Lower shell of a radio-controlled bait boat, 11.8 kg laden, in fresh water. We need 6,000 a year; tools this large open in one straight pull. Datum: centre line, stern, ground (x, y, z, mm).

- Deck: outline 490 x 680, skirt 2.6 thick; seam face z 138, with 28 screw bosses down to z 134, 7 inside the edge. Its hopper ledges, also z 138, take eight screws a side: x ±73.2 and ±134.8, y 130, 214, 298 and 382.
- Bait: openings 48 x 286 at (±104, 256). Doors shut at z 109, hinge at x ±73, z 105, and swing 80° down. 25 N each. Hinge screws: x ±73, y 87.2, 98.2, 413.8 and 424.8.
- Latch pots: 19.05 diameter, 17 high, at (±128, 256), faces z 109.
- Drives: axes x ±184, z 40. Tubes 11.11 diameter, y 71 to 170; motors 36 diameter, y 200 to 250; mount feet 23.5 either side, y 188.
- Removable intake covers: below z 40, aft of y 151; four screws each, x ±151.5 and ±213.5, y 54 and 143.
- Battery: 65 x 151 x 94, centre (0, 290), base z 32. Anchors of its hold-down strap: screws (±27.5, 285) and (±27.5, 315), z 27.5.
- Line releases: on the outer transoms, three screws and a 10 mm lead hole each.
- Board box: screws (±73, 494), z 124.

The shell must float 11.8 kg, let bait fall clear and hold drives and battery in place. At 6,000 a year I mould it in ABS, 3 mm thick, so that bosses, ribs and throats come with the shell.

Three keels give the buoyancy. The centre one holds the battery between two bulkheads and two notched frames; the outer ones hold the motors. The tunnels between them leave room for the doors, with roofs at z 113.

A hollow skeg carries each stern tube in two walls, and the room between them takes poured epoxy. The throats rise to the deck, with the latch pots' pockets in their sides.

The flange is 3.5 mm thick and lies 1 mm inside the deck's skirt, with an upright lip to back a gasket. Its 3.8 mm screw holes allow for shrinkage of both shells.

Everything draws along z. Only the tube, lead and release screw holes lie across the pull, so they are drilled in a jig.

The part in build123d (millimetres):

```python
"""Hull."""

import math
from functools import cache
from build123d import *

SIDES = (-1, 1)  # port, starboard
WALL = 3  # hull, deck and lid
DRAFT = 1
PILOT = 2.3
BOSS_D = 7
STERN_EDGE = [(0, 0), (45, 1.5), (75, 4.5), (97, 10), (120, 15), (150, 13), (187, 8.5), (221, 5)]
SIDE_EDGE = [(243, 27), (245, 130), (245, 240), (243, 320), (239, 390), (232, 450), (220, 510), (198, 570), (166, 617), (125, 651), (70, 673), (0, 680)]  # bow
SEAM_Z = 138
HULL_EDGE = 3.6
SCREW_IN = 7
SHELF_Z, SHELF_T = 134, 3.5  # the hull's flange, up inside the skirt
LIP_IN, LIP_T, LIP_Z = 14.2, 1.6, 137  # backs the rim gasket
STERN_SCREWS = (0.17, 0.305, 0.435, 0.565, 0.695, 0.83)  # along the stern edge
SIDE_SCREWS = (0.09, 0.185, 0.28, 0.375, 0.47, 0.565, 0.66, 0.755, 0.85, 0.95)  # along the side edge
RIM_CLEAR = 3.8
HOPPER_Y = 256
THROAT_X, THROAT_L, THROAT_Z, WAIST_Z = (80, 128), 286, 109, 129
COLLAR_Z = 135.4
SPIGOT_D = 5
LEDGE_SCREWS = [(x, HOPPER_Y + y) for x in (73.2, 134.8) for y in (-126, -42, 42, 126)]
LID_Y = 290
CRADLE_W, CRADLE_L, CRADLE_T, CRADLE_Z, CRADLE_FRAMES = 67, 158.4, 1.4, 105, (-42, 42)
STRAP_Y = LID_Y + 10
ANCHOR_X = 27.5
ANCHOR_Z = 27.5
ANCHOR_PITCH = 30
ANCHOR_SCREWS = [(s * ANCHOR_X, STRAP_Y + t * ANCHOR_PITCH / 2) for s in SIDES for t in SIDES]
KEEL_X, KEEL_TOP = 184, 136
OUTER_KEEL = [(170, 140, 225, 147, 218, 1, 12), (300, 140, 224, 145, 216, 0, 12), (390, 140, 220, 146, 206, 5, 12), (450, 140, 213, 147, 193, 20, 12),
              (500, 138, 201, 146, 178, 48, 11), (540, 134, 182, 140, 166, 85, 9), (565, 130, 162, 134, 157, 120, 8)]  # bow
CENTRE_CORNERS = [(44, 28, 15), (17, 21, 14), (0, 2.5, 12)]
CENTRE_KEEL = [(70, 62, 1, 0), (180, 62, 1, -4), (290, 62, 1, -7), (400, 62, 0.98, -4), (480, 60, 0.9, 8), (550, 54, 0.78, 34), (600, 44, 0.65, 70), (635, 32, 0.52, 113)]  # bow
TRANSOM_Y, CENTRE_TRANSOM_Y, TRANSOM_RAKE, TRANSOM_YAW, TRANSOM_R = 40, 37, 7, 4.5, 8
ROOF_Z, BRIDGE_Y = 113, 32
BRIDGE_EDGE = [(172, 20), (176, 300), (186, 490), (178, 565), (150, 607), (112, 637), (62, 656), (0, 662)]
HAUNCH_Z, HAUNCH_X, HAUNCH_END = 101, (50, 128), 76
COVE_R, COVE_X, COVE_END = 14, 141.3, 104  # blend from the tunnel roof into the outer keel
SHAFT_Z, TUNNEL_R, BULKHEAD_Y = 40, 24.5, 151
SKEG_R = 9.5
SKEG_Y = 95
COVER_SCREWS = [(KEEL_X + x, y) for x in (-32.5, 29.5) for y in (54, 143)]
FRAME_YS = (290, 360, 430)
MOUNT_FOOT_X = 23.5
MOUNT_FOOT_Y = 188
MOUNT_FOOT_T = 4
HINGE_X = 73
DOOR_L = 294
HINGE_GAP, HINGE_SCREWS = 0.8, (10, 21)
LATCH_X, LATCH_D, LATCH_L, LATCH_LEAD_X = 128, 19.05, 17, 6.4
RELEASE_U = 3
EAR_U = 9.5
EAR_V = 82
FOOT_V = 75
RELEASE_SCREWS = [(-EAR_U, EAR_V), (EAR_U, EAR_V), (0, FOOT_V)]
RELEASE_LEAD_V = 119
LEAD_HOLE = 10
BOX_Y, BOX_Z, BOX_EAR_X = 494, 124, 73
BOARD_W = 120
BATTERY_Z = 32


def tan(angle):
    return math.tan(math.radians(angle))


def level(z):
    return Plane.XY.offset(z)


def post(x, y, z0, z1, d, draft=DRAFT):
    """A round boss or core pin, d across at z0, that narrows toward z1."""
    way = Plane((x, y, z0), z_dir=(0, 0, z1 - z0))
    high = abs(z1 - z0)
    return Solid.make_cone(d / 2, d / 2 - high * tan(draft), high, way) if draft else Solid.make_cylinder(d / 2, high, way)


def rod(start, way, d, length):
    return Solid.make_cylinder(d / 2, length, Plane(start, z_dir=way))


def slab(x, y, wide, long, z0, z1, r=0, draft=DRAFT):
    """A pad, rib or pocket, wide x long at z0, that narrows toward z1."""
    with BuildPart() as pad:
        with BuildSketch(Plane((x, y, z0), x_dir=(1, 0, 0), z_dir=(0, 0, z1 - z0))):
            RectangleRounded(wide, long, r) if r else Rectangle(wide, long)
        extrude(amount=abs(z1 - z0), taper=draft)
    return pad.part


def flip(point, s):
    """A starboard point or direction as it lies on side s."""
    return Vector(s * point.X, point.Y, point.Z)


def both_sides(*shapes):
    return [copy for shape in shapes for copy in (shape, shape.mirror(Plane.YZ))]


def faired(rows, at):
    """The row at this station, on curves through the given rows that never overshoot them."""
    rates = [[(v - u) / (b[0] - a[0]) for u, v in zip(a, b)] for a, b in zip(rows, rows[1:])]
    slopes = [rates[0], *([2 * p * q / (p + q) if p * q > 0 else 0 for p, q in zip(a, b)] for a, b in zip(rates, rates[1:])), rates[-1]]
    k = min(max(sum(row[0] <= at for row in rows) - 1, 0), len(rows) - 2)
    h = rows[k + 1][0] - rows[k][0]
    t = (at - rows[k][0]) / h
    return [(1 + 2 * t) * (1 - t) ** 2 * a + t * (1 - t) ** 2 * h * p + t * t * (3 - 2 * t) * b + t * t * (t - 1) * h * q
            for a, b, p, q in zip(rows[k], rows[k + 1], slopes[k], slopes[k + 1])]


def steps(first, last, count):
    return [first + (last - first) * k / count for k in range(count + 1)]


def mirrored(points):
    return [(-p[0], *p[1:]) for p in points]


@cache
def rim_edges():
    """Stern, starboard corner and starboard side of the deck's edge, anticlockwise."""
    stern = Edge.make_spline([Vector(p) for p in mirrored(STERN_EDGE[:0:-1]) + STERN_EDGE])
    side = Edge.make_spline([Vector(p) for p in SIDE_EDGE], tangents=[Vector(0.02, 1), Vector(-1, 0)])
    corner = Edge.make_spline([stern @ 1, side @ 0], tangents=[stern % 1 * 38, side % 0 * 38], parameters=[0, 1], scale=False)
    return stern, corner, side


def inward(edge, t, inset):
    return edge @ t + Vector(0, 0, 1).cross(edge % t) * inset


def rim_curve(edge, inset, z, count):
    points = [inward(edge, t, inset) + Vector(0, 0, z) for t in steps(0, 1, count)]
    ends = [(edge % t) * (a - b).length for t, a, b in ((0, *points[:2]), (1, *points[-2:]))]
    return Edge.make_spline(points, tangents=ends, parameters=list(range(count + 1)), scale=False)


@cache
def rim(inset, z):
    stern, corner, side = (rim_curve(edge, inset, z, count) for edge, count in zip(rim_edges(), (20, 4, 20)))
    return Wire([stern, corner, side, side.mirror(Plane.YZ), corner.mirror(Plane.YZ)])


def rim_plate(*levels):
    """A plate that follows the deck's edge, through (inset from that edge, z) pairs."""
    return Solid.make_loft([rim(*pair) for pair in levels], ruled=True)


def flange_screws():
    stern, corner, side = rim_edges()
    starboard = [inward(corner, 0.9, SCREW_IN), *(inward(side, t, SCREW_IN) for t in SIDE_SCREWS)]
    places = [(p.X, p.Y) for p in starboard]
    return places + mirrored(places) + [(p.X, p.Y) for p in (inward(stern, t, SCREW_IN) for t in STERN_SCREWS)]


def throat(z0, z1, grown=0.0, draft=DRAFT):
    return slab(sum(THROAT_X) / 2, HOPPER_Y, THROAT_X[1] - THROAT_X[0] + 2 * grown, THROAT_L + 2 * grown, z0, z1, 4 + grown, draft)


def transom(x, y, rake, yaw):
    """A raked plane through (x, y, 0); its z points aft and its y up."""
    turn = Rot(0, 0, -yaw) * Rot(90 + rake, 0, 0)
    return Plane(Pos(x, y, 0) * turn)


KEEL_TRANSOM = transom(KEEL_X, TRANSOM_Y, TRANSOM_RAKE, TRANSOM_YAW)
CENTRE_TRANSOM = transom(0, CENTRE_TRANSOM_Y, TRANSOM_RAKE, 0)


def outer_corners(y):
    _, in_top, out_top, in_low, out_low, z, r = faired(OUTER_KEEL, max(y, OUTER_KEEL[0][0]))
    return [(out_top, KEEL_TOP, 0), (out_low, z, r), (in_low, z, r), (in_top, KEEL_TOP, 0)]


def centre_corners(y):
    _, top, size, rise = faired(CENTRE_KEEL, max(y, CENTRE_KEEL[0][0]))
    half = [(top, KEEL_TOP, 0), *((x * size, z * size + rise, r * size) for x, z, r in CENTRE_CORNERS)]
    return half + mirrored(half[-2::-1])


def keel_section(corners_at, y, inset):
    """A keel's section with rounded corners; with an inset, that of its room, square to the skin."""
    corners = corners_at(y)
    here, ahead = ([Vector(x, z) for x, z, _ in row] for row in (corners, corners_at(y + 0.5)))
    sides = []
    for a, b, a2, b2 in zip(here, here[1:], ahead, ahead[1:]):
        along = (b - a).normalized()
        normal = Vector(along.Y, -along.X)
        sides.append((a + normal * inset * math.hypot(1, normal.dot(a2 + b2 - a - b)), along))
    lid = (Vector(0, KEEL_TOP + inset), Vector(1, 0))
    points = [p + u * ((q - p).cross(v).Z / u.cross(v).Z) for (p, u), (q, v) in zip([lid, *sides], [*sides, lid])]
    with BuildSketch(Plane.XZ.offset(-y)) as section:
        Polygon(*points, align=None)
        for point, (_, _, r), (_, u), (_, v) in zip(points[1:], corners[1:], sides, sides[1:]):
            fillet(section.vertices().sort_by_distance(point)[0], r + math.copysign(inset * 0.8, u.cross(v).Z))
    return section.sketch.face()


def keel(corners_at, rows, stern, inset):
    """A parallel run with a raked, rounded transom, and a lofted bow."""
    start, end = rows[0][0], rows[-1][0] - inset
    sections = [keel_section(corners_at, y, inset) for y in steps(start, end, 20)]
    run = Solid.extrude(sections[0], (0, -start, 0)).split(stern.offset(-inset), keep=Keep.BOTTOM)
    aft = min(run.faces(), key=lambda face: face.center().Y)
    run = run.fillet(TRANSOM_R - inset, [edge for edge in aft.edges() if edge.center().Z < KEEL_TOP - 1])
    return run.fuse(Solid.make_loft([section.outer_wire() for section in sections]))


@cache
def outer_keel(inset):
    return keel(outer_corners, OUTER_KEEL, KEEL_TRANSOM, inset)


def bridge(inset):
    """The tunnel roofs and the flared bow between the keels."""
    def outline(z):
        shrink = inset * 1.15 + (KEEL_TOP - z) * 0.5
        edge = Edge.make_spline([Vector(x, y, z) for x, y in BRIDGE_EDGE + mirrored(BRIDGE_EDGE[-2::-1])])
        points = [inward(edge, t, shrink) for t in steps(0, 1, 36)]
        return Wire([Edge.make_spline(points, parameters=list(range(37))), Edge.make_line(points[-1], points[0])])

    def haunch(y, z):
        near, far = HAUNCH_X
        return Wire.make_polygon([(x, y, h + inset) for x, h in ((-far, ROOF_Z + 1), (-near, z), (near, z), (far, ROOF_Z + 1), (far, ROOF_Z + 5), (-far, ROOF_Z + 5))])

    def cove():
        """It runs out into the corner aft of the door."""
        r, top, side, sink = COVE_R + inset, ROOF_Z + inset + 6, COVE_X + inset + 9, COVE_R * 0.35
        with BuildSketch(Plane.XZ.offset(2 - BRIDGE_Y)) as section:
            with BuildLine():
                arc = CenterArc((COVE_X - COVE_R, ROOF_Z - COVE_R + 0.2), r, 10, 80)
                Polyline(arc @ 1, ((arc @ 1).X, top), (side, top), (side, (arc @ 0).Y - 30), arc @ 0)
            make_face()
        return Solid.extrude(section.sketch.face(), (sink, COVE_END - BRIDGE_Y, sink))
    with BuildPart() as body:
        add(Solid.make_loft([outline(ROOF_Z + inset), outline(KEEL_TOP + inset)], ruled=True))
        add([Solid.make_loft([haunch(BRIDGE_Y - 2, HAUNCH_Z), haunch(HAUNCH_END, ROOF_Z + 0.5)], ruled=True), *both_sides(cove())])
        split(bisect_by=Plane((0, BRIDGE_Y + inset, KEEL_TOP), z_dir=(0, 1, tan(3))), keep=Keep.TOP)
    return body.part


def bulkhead(shift=0.0):
    """The wall ahead of the propeller; z points forward."""
    return Plane((KEEL_X, BULKHEAD_Y + shift, SHAFT_Z), x_dir=(1, 0, 0), z_dir=(0, 1, tan(2)))


def skeg(inset):
    """Hangs from the tunnel over the shaft."""
    with BuildPart() as fin:
        extrude(arch(SKEG_R - inset, 0, -TUNNEL_R - 8, 0.5, Plane((0, SKEG_Y - 5, SHAFT_Z), (1, 0, 0), (0, 1, 0)), -DRAFT), BULKHEAD_Y - SKEG_Y + 15)
        split(bisect_by=Plane((0, SKEG_Y + inset, SHAFT_Z), z_dir=(0, 1, tan(DRAFT))), keep=Keep.TOP)
        if inset:
            split(bisect_by=Plane((0, BULKHEAD_Y - 0.5, SHAFT_Z), z_dir=(0, 1, -tan(DRAFT))), keep=Keep.BOTTOM)
    return fin.part


def propeller_bay(grown):
    """The notch for the intake cover, and the half tunnel over the propeller."""
    r, z = TUNNEL_R + grown, SHAFT_Z + grown
    with BuildPart() as bay:
        with BuildSketch(Plane.XZ):
            with Locations((KEEL_X, SHAFT_Z)):
                Circle(r)
            Polygon((KEEL_X - 48, -5), (KEEL_X + 48, -5), (KEEL_X + 48, z), (KEEL_X - 48, z), align=None)
        extrude(amount=-BULKHEAD_Y - 20)
        split(bisect_by=bulkhead(grown), keep=Keep.BOTTOM)
        add(Pos(KEEL_X, 0) * skeg(grown), mode=Mode.SUBTRACT)
    return bay.part


@cache
def hull_skin(inset):
    """The outside of the hull, or with inset = WALL the room in it."""
    with BuildPart() as skin:
        add(bridge(inset))
        add([keel(centre_corners, CENTRE_KEEL, CENTRE_TRANSOM, inset), *both_sides(outer_keel(inset) - propeller_bay(inset))])
        if not inset:
            split(bisect_by=level(SHELF_Z - 1), keep=Keep.BOTTOM)
            add(rim_plate((HULL_EDGE + 0.1, SHELF_Z - SHELF_T), (HULL_EDGE, SHELF_Z)))
    return skin.part


def on_transom(u, v, w=0.0):
    return KEEL_TRANSOM.from_local_coords((RELEASE_U + u, v, w))


def hinge_screws():
    return [(HINGE_X, HOPPER_Y + s * (DOOR_L / 2 + HINGE_GAP + y)) for s in SIDES for y in HINGE_SCREWS]


def hull_drilling():
    """Holes drilled after moulding: place, direction, diameter, depth."""
    ahead = -KEEL_TRANSOM.z_dir
    holes = [(Vector(KEEL_X, SKEG_Y, SHAFT_Z), Vector(0, 1, 0), 11.2, BULKHEAD_Y + WALL + 1 - SKEG_Y), (on_transom(0, RELEASE_LEAD_V), ahead, LEAD_HOLE, WALL + 1),
             *((on_transom(u, v), ahead, 1.7, 8.3) for u, v in RELEASE_SCREWS)]
    return [(flip(at, s), flip(way, s), d, depth) for s in SIDES for at, way, d, depth in holes]


def cradle():
    """Two bulkheads and two notched frames make the battery's compartment in the centre keel"""
    half = CRADLE_W / 2
    with BuildPart() as ribs:
        add([slab(0, LID_Y + y, 120, CRADLE_T, CRADLE_Z, -2, draft=-0.5) for y in CRADLE_FRAMES])
        with BuildSketch(Plane.XZ.offset(-LID_Y)):
            notch = [(half, BATTERY_Z), (half + 0.7, CRADLE_Z - 9), (half + 6, CRADLE_Z + 1)]
            Polygon(*notch, *mirrored(notch[::-1]), align=None)
        extrude(amount=CRADLE_L / 2, both=True, mode=Mode.SUBTRACT)
        add([slab(0, LID_Y + s * (CRADLE_L + CRADLE_T) / 2, 120, CRADLE_T, CRADLE_Z, -2, draft=-0.5) for s in SIDES])
    return ribs.solids()


def hull_fittings():
    """Ribs and bosses that stand in the room inside the hull."""
    floor, foot_z = ROOF_Z + 1, SHAFT_Z - MOUNT_FOOT_T / 2
    sided = [*(slab(KEEL_X - 4, y, 92, 1.4, faired(OUTER_KEEL, y)[5] + 18, -2, draft=-0.5) for y in FRAME_YS),
             *(post(x, y, ROOF_Z + 9.5, floor, BOSS_D - 0.4, -DRAFT) for x, y in hinge_screws()),
             *(post(x, y, SHAFT_Z + 10, SHAFT_Z + 1, BOSS_D + 0.6, -DRAFT) for x, y in COVER_SCREWS),
             *(post(KEEL_X + s * MOUNT_FOOT_X, MOUNT_FOOT_Y, foot_z, 1, BOSS_D - 1, -0.5) for s in SIDES),
             *(slab(KEEL_X + s * (MOUNT_FOOT_X + 9), MOUNT_FOOT_Y, 15, 1.4, foot_z - 4, 1, draft=-0.5) for s in SIDES),
             *(slab(p.X, p.Y, 4.8, 10, p.Z + 3.5, SHAFT_Z + 15, draft=-DRAFT) for p in (on_transom(u, v, -5) for u, v in RELEASE_SCREWS)),
             *(post(BOARD_W / 2, BOX_Y + s * 30, BOX_Z, floor, 4.4, -DRAFT) for s in SIDES),
             post(BOX_EAR_X, BOX_Y, BOX_Z, floor, BOSS_D - 0.4, -DRAFT), *(slab(96, y, 72, 1.6, ROOF_Z + 9, floor, draft=-DRAFT) for y in (440, 550))]
    return [*both_sides(*sided), *cradle(), *(post(x, y, ANCHOR_Z, 10, BOSS_D, -DRAFT) for x, y in ANCHOR_SCREWS)]


@cache
def hull_moulding():
    foot_z, latch_top = SHAFT_Z - MOUNT_FOOT_T / 2, THROAT_Z + LATCH_L
    with BuildPart() as room:
        add(hull_skin(WALL))
        add(hull_fittings(), mode=Mode.SUBTRACT)
    with BuildPart() as collar:  # hopper throat, with the latch pot's pocket in its side
        add([throat(ROOF_Z + 1, COLLAR_Z, WALL + 0.3, 0.7), throat(ROOF_Z + 1, THROAT_Z, WALL + 0.3)])
        add([post(LATCH_X, HOPPER_Y, ROOF_Z + 1, z, LATCH_D + 5.4) for z in (WAIST_Z, THROAT_Z)])
        add([boss for x, y in LEDGE_SCREWS for boss in (post(x, y, COLLAR_Z, ROOF_Z + 2, BOSS_D + 1.2, -0.5), post(x, y, COLLAR_Z, SEAM_Z, SPIGOT_D))])
    with BuildPart() as bore:
        add([throat(WAIST_Z, THROAT_Z - 1, draft=-0.7), throat(WAIST_Z, SEAM_Z, draft=-0.7)])
        add(post(LATCH_X, HOPPER_Y, WAIST_Z, THROAT_Z - 2, LATCH_D + 4.6, 0.7), mode=Mode.SUBTRACT)
        add([post(LATCH_X, HOPPER_Y, latch_top, THROAT_Z - 1, LATCH_D + 0.1, -0.5), post(LATCH_X + LATCH_LEAD_X, HOPPER_Y, latch_top - 1, WAIST_Z + 1, 4, 0)])
    with BuildPart() as hull:
        add(hull_skin(0))
        add(room.part, mode=Mode.SUBTRACT)
        lip = [rim_plate((LIP_IN + k * LIP_T, SHELF_Z - 1 - k), (LIP_IN + k * LIP_T + 0.1 * (1 - 2 * k), LIP_Z + k)) for k in (0, 1)]
        add([*both_sides(collar.part), lip[0] - lip[1], post(0, LID_Y, 0, 3.6, 7, -15)])  # the last is the sprue's pad
        pilots = [*(post(x, y, SEAM_Z + 0.1, ROOF_Z + 5, PILOT + 0.1, 0.5) for x, y in LEDGE_SCREWS),
                  *(post(x, y, ROOF_Z - 0.1, ROOF_Z + 7.5, PILOT + 0.1, 0.5) for x, y in hinge_screws()),
                  *(post(x, y, SHAFT_Z - 0.1, SHAFT_Z + 8, PILOT + 0.1, 0.5) for x, y in COVER_SCREWS),
                  *(post(KEEL_X + s * MOUNT_FOOT_X, MOUNT_FOOT_Y, foot_z + 0.1, foot_z - 14, PILOT + 0.1, 0.5) for s in SIDES),
                  post(BOX_EAR_X, BOX_Y, BOX_Z + 0.1, BOX_Z - 8, PILOT + 0.1, 0.5)]
        add([*both_sides(bore.part, *pilots), *(post(x, y, ANCHOR_Z + 0.1, ANCHOR_Z - 8.5, PILOT + 0.1, 0.5) for x, y in ANCHOR_SCREWS),
             *(post(x, y, SHELF_Z + 0.1, SHELF_Z - SHELF_T - 0.1, RIM_CLEAR + 0.1, 0.5) for x, y in flange_screws())], mode=Mode.SUBTRACT)
    return hull.part


def arch(r, centre, foot, corner, plane=Plane.XY, lean=0):
    with BuildSketch(plane) as outline:
        low = r - (centre - foot) * tan(lean)
        with BuildLine():
            ThreePointArc((r, centre), (0, centre + r), (-r, centre))
            FilletPolyline((-r, centre), (-low, foot), (low, foot), (r, centre), radius=corner)
        make_face()
    return outline.sketch


blank = hull_moulding()
holes = hull_drilling()

with BuildPart() as piece:
    add(blank)
    add([rod(at - way, way, d, depth + 1) for at, way, d, depth in holes], mode=Mode.SUBTRACT)

result = piece.part
```
